A 30 kg plasma source hangs on an arm and is swung aside by hand, 90 degrees, whenever the chamber is cleaned. Its centre is 336 mm from the swing axis. You design the pin it turns on.

Let z = 0 be the top of the pivot's base. The base has a blind 20 mm seat, 25 mm deep. A jaw above has a 20 mm through seat from z = 97 to z = 117, with an M6 screw that presses on the pin from the side. Between them the arm turns on two bronze bushes with 20.00 mm bores, at z = 1 to 9 and z = 81 to 89. The arm must also slide up 8 mm freely.

The pin goes in last, from above. It works in clean-room air, with no oil. One machine has one pin; 30 a year.

The source's weight bends the pin: 30 x 9.81 x 0.336 = 99 N m. Over bushes 80 mm apart that is 1240 N on each, in opposite directions. Counted between the middles of the two seats, the pin sees about 18 N m at the upper bush, or 23 MPa. Strength is no issue, so smooth running decides.

I take bright stainless 304 bar, which does not rust without oil. It is faced to 143 mm, then ground and polished, because the bronze runs straight on it. At 19.95 mm it has 0.05 mm of play in the bushes, enough for the arm to slide up and down, and it still drops into both seats by hand.

It stands on the floor of the lower seat and ends 1 mm above the jaw. Both ends have a 1 mm chamfer, so that the pin finds its way through bushes and seats.

The model, in OpenSCAD:

```openscad
// Pivot pin. Here z = 0 is its lower end, on the floor of the lower seat, 25 mm below the top of the base.

$fn = 96;

PIVOT_D = 20;
POST_H = 117;

pin_d = PIVOT_D - 0.05;
pin_h = 25 + POST_H + 1;
chamfer = 1;

rotate_extrude()
    polygon([
        [0, 0],
        [pin_d / 2 - chamfer, 0],
        [pin_d / 2, chamfer],
        [pin_d / 2, pin_h - chamfer],
        [pin_d / 2 - chamfer, pin_h],
        [0, pin_h]
    ]);
```
